- Closes the electronics box in the backpack of a powered exoskeleton.
- Datum: the outside of the box's floor.
- Box: thin aluminium sheet, 210 x 290 mm outside, with walls 60 mm high and an open top.
- In both long walls sit cable sockets whose flanges reach 43 mm above the datum; they must stay free.
- Each long wall has two M3 threads for the lid, 52 mm above the datum: one 70 mm from mid-length toward the socket, the other 110 mm the other way.
- Inside: lithium-ion packs, power electronics, and a small computer that talks to a phone by radio through this side. Service staff want to see the lamps on the boards without opening it.
- Leads inside rise to 56 mm.
- It must not feed a fire, and it must stay on while the wearer walks.
- Taken off for service, a few times a year. Ten a year.

Metal would block the radio, and the lamps should show, so the lid is clear polycarbonate of a flame-retardant grade. At ten a year a mould makes no sense: a 2 mm sheet is cut flat with its holes, and its two long sides are bent hot at 2 mm inside radius.

The lid is 214.2 mm wide outside, which leaves 0.1 mm on each side of the box. The bends hold its top 2 mm above the rim, well over the leads. The sides are 20 mm deep overall and end 44 mm above the datum, 1 mm over the socket flanges.

Two M3 screws on each side go into threads in the box walls, 8 mm below the rim, where metal and lid overlap. They go in without threadlocker, which can crack polycarbonate, and are tightened to only 0.4 N m. The two short ends have no skirt, so two bends are enough. Bare, each short end would have an open slot, 2 mm high and about 210 mm long, between rim and lid, and a paper clip or water in the backpack could get through it to live boards. So a strip of self-adhesive, flame-retardant silicone foam, 3 mm thick, 10 mm wide and 210 mm long, is stuck under the lid's top along each short edge, with its ends pressed into the bends, where the rim squeezes it to 2 mm.

Each upright corner of the box, where its folded walls don't meet, has a slit nearly 3 mm wide, which lets in the same and which the lid can't close. The box's designer is asked to have all four corners filled up to the rim with flame-retardant, neutral-cure silicone sealant before the lid is used, flush with the walls outside so that the lid still goes on.

The model, in CadQuery:

```python
"""Box lid."""

import cadquery as cq

CLEAR = {2.5: 2.9, 3: 3.4, 4: 4.5, 5: 5.5, 6: 6.6, 8: 9}

BOX = (210, 290, 60)
LID_T = 2
LID_SKIRT = 16
LID_SCREWS = (-70, 110)

LID_BEND = 2
LID_SCREW_Z = BOX[2] - 8

LID = (BOX[0] + 2 * LID_T + 0.2, BOX[1], LID_SKIRT + LID_T + LID_BEND)
LID_TOP = BOX[2] + LID_BEND + LID_T


def make_box_lid():
    """Clear, flame-retardant plastic: the computer's radio passes it, and the service lamps show through.
    Drawn upside down: Z = 0 is the top's outer face, 64 above the outside of the box's floor, and +Z runs toward that floor.
    A foam strip, stuck under the top along each short edge, closes the slot over the box's rim."""
    inside = (
        cq.Workplane("XY", origin=(0, 0, LID_T))
        .box(LID[0] - 2 * LID_T, LID[1], LID[2] - LID_T, centered=(True, True, False))
        .faces("<Z")
        .edges("|Y")
        .fillet(LID_BEND)
    )
    screw_holes = (
        cq.Workplane("YZ")
        .pushPoints([(y, LID_TOP - LID_SCREW_Z) for y in LID_SCREWS])
        .circle(CLEAR[3] / 2)
        .extrude(LID[0], both=True)
    )
    return (
        cq.Workplane("XY")
        .box(*LID, centered=(True, True, False))
        .faces("<Z")
        .edges("|Y")
        .fillet(LID_BEND + LID_T)
        .cut(inside)
        .cut(screw_holes)
    )


result = make_box_lid()
```
